To weave a row, a child passes the crosswise yarn by hand between two layers of warp. The yarn carrier is wanted.

- Yarn: 2 mm thick; it should hold at least 2 m, wound and unwound by hand without tools.
- The opening between the layers is about 20 mm high where the carrier passes, and the carrier may lie flat on the lower threads.
- The loom's frame is 152 mm wide. The child should be able to let go on one side and take hold on the other.
- It rubs on 1.4 mm warp yarn at every pass and must not catch.
- It is loose, and will be dropped and chewed by six-year-olds.
- 3,000 a year.

A flat maple strip does it, grain lengthwise, with a notch in each end to wind the yarn round. It is 220 mm long, so with the frame's 152 mm it can stand out 34 mm on both sides at once for the hands.

The notches are 7 mm wide and 19 mm deep, with floors 182 mm apart. One turn takes at least 364 mm of yarn, so six turns hold over 2 m. The prongs beside each notch are 8.5 mm wide, to survive drops.

At 5 mm thick, with a layer of 2 mm yarn on each face, the wound shuttle is 9 mm high, and about 13 mm where the turns crowd together at the notches. Both pass the 20 mm opening. The top and bottom edges are rounded to R1.5 all the way round, so that they slide over the warp. The prong tips are rounded to R2 as seen from above, but that alone would leave the top and bottom edges of the tips and notches square, and the tips, which go first into the warp, could catch it. The R1.5 therefore runs round them too, which also leaves no sharp edge to chew on. One round-over cutter can follow the whole outline, if its pilot is less than 7 mm across and so passes into the notches. The notch ends keep the router cutter's radius. The wood is left without any coating.

The model, in OpenSCAD:

```openscad
// Shuttle.

$fn = 96;

SHUTTLE_L = 220;
SHUTTLE_W = 24;
SHUTTLE_T = 5;
SHUTTLE_R = 1.5;
FORK_W = 7;
FORK_L = 19;
TIP_R = 2;

eps = 0.01;
fork_x = SHUTTLE_L / 2 - FORK_L + FORK_W / 2;  // centre of the notch's round end
rail_w = (SHUTTLE_W - FORK_W) / 2;             // width of a prong

// Cross-section of the given width, with rounded edges
module section(w) {
    hull()
        for (x = [-1, 1], y = [-1, 1])
            translate([x * (w / 2 - SHUTTLE_R), y * (SHUTTLE_T / 2 - SHUTTLE_R)])
                circle(r = SHUTTLE_R);
}

// Rounded disc that forms the corner of a tip
module tip() {
    rotate_extrude()
        intersection() {
            section(2 * TIP_R);
            translate([0, -SHUTTLE_T])
                square([2 * TIP_R, 2 * SHUTTLE_T]);
        }
}

// Full-length side of the shuttle, with a prong at each end
module rail() {
    hull()
        for (x = [-1, 1], y = [-1, 1])
            translate([x * (SHUTTLE_L / 2 - TIP_R), y * (rail_w / 2 - TIP_R), 0])
                tip();
}

// Round end of a notch, flared at the top and bottom
module fork_end() {
    rotate_extrude()
        difference() {
            translate([0, -SHUTTLE_T / 2 - eps])
                square([FORK_W / 2 + SHUTTLE_R, SHUTTLE_T + 2 * eps]);
            translate([FORK_W, 0])
                section(FORK_W);
        }
}

// Middle of the shuttle, between the notches
module web() {
    difference() {
        cube([2 * fork_x, FORK_W + rail_w, SHUTTLE_T], center = true);
        for (x = [-1, 1])
            translate([x * fork_x, 0, 0])
                fork_end();
    }
}

// round the tips and notches too, so that they don't catch the warp
module shuttle() {
    union() {
        web();
        for (y = [-1, 1])
            translate([0, y * (FORK_W + rail_w) / 2, 0])
                rail();
    }
}

shuttle();
```
